A hardened steel pin, 1.5 mm across and 11.8 mm long, carries two gears in a small servo. Each end sits in a moulded nylon housing that would creep under the bare pin. Design the piece that goes between pin and nylon, the same for both ends: 40,000 a year.

Take the face toward the gears as zero. The pin enters 1.4 mm beyond it and must not come out at the back. A greased gear may run against that face: at one end with a hub of 3.8 mm, at the other with the flat side of a wheel 10.8 mm across. The housing has a round seat of 2.97 mm, bored 2.05 mm deep, starting 0.3 mm behind the face, with a 0.15 mm chamfer at its mouth.

At stall the more heavily loaded end takes about 100 N sideways. The pin's position decides how the gears mesh, so play has to stay within a few microns.

Bare, the pin would press on the nylon with 100 / (1.5 × 1.4) = 48 MPa. A 3 mm bush has 1.7 mm in the seat and bears on 1.4 mm of it, between the seat's chamfer and its own, which brings that down to 100 / (3 × 1.4) = 24 MPa.

I turn it from brass C360 bar, which cuts cleanly at this size and runs well against a greased steel gear. The body is 0.03 mm larger than its seat, so it presses in and stays. A 0.15 mm chamfer starts it straight.

A flange, 3.8 mm across and 0.3 mm thick, stops it at the right depth and is the gear's thrust face.

The hole is blind, so the pin is shut in with no other fastening. It is 1.505 mm across and 1.5 mm deep, sized by a broach. The drill is flat-ended, since the point of a common one would break through the back. It goes 0.15 mm deeper at 1.4 mm, which leaves 0.23 mm³ for the broach's chips. From 1.4 mm the broach would cut 0.36 mm³, so a small boring tool first opens the hole to 1.48 mm, 1.5 mm deep, and leaves the broach 0.09 mm³.

CAD program (FreeCAD, mm):

```python
"""Centre bush."""

import FreeCAD as App
import Part
from FreeCAD import Vector

SMALL_LEAD_IN = 0.15
CENTRE_PIN_D = 1.5
CENTRE_BUSH_D = 3
BUSH_L, BUSH_DEPTH, CHIP_ROOM = 2, 1.5, 0.15
BUSH_PLAY, SIZING = 0.005, 0.1  # on the pin; and what the drill leaves to the boring tool and the broach
FLANGE_D, FLANGE_T = 3.8, 0.3


def seat(d, depth, stock=0, lead_in=SMALL_LEAD_IN):
    """A round hole from z = 0 up, with its lead-in. Stock would leave it smaller, to be cut later; here there is none."""
    hole = Part.makeCylinder(d / 2 - stock, depth)
    cone = Part.makeCone(d / 2 + lead_in, d / 2 - stock, lead_in + stock)
    return hole.fuse(cone).removeSplitter()


seat_d = CENTRE_BUSH_D
pin_d = CENTRE_PIN_D

part = Part.makeCylinder(seat_d / 2, BUSH_L)
top_edges = [e for e in part.Edges if abs(e.CenterOfMass.z - BUSH_L) < 1e-6]
part = part.makeChamfer(SMALL_LEAD_IN, top_edges)
part = part.fuse(Part.makeCylinder(FLANGE_D / 2, FLANGE_T)).removeSplitter()
part = part.cut(seat(pin_d + BUSH_PLAY, BUSH_DEPTH))
part = part.cut(Part.makeCylinder((pin_d - SIZING) / 2, BUSH_DEPTH + CHIP_ROOM))

result = part.removeSplitter()
Part.show(result)
```
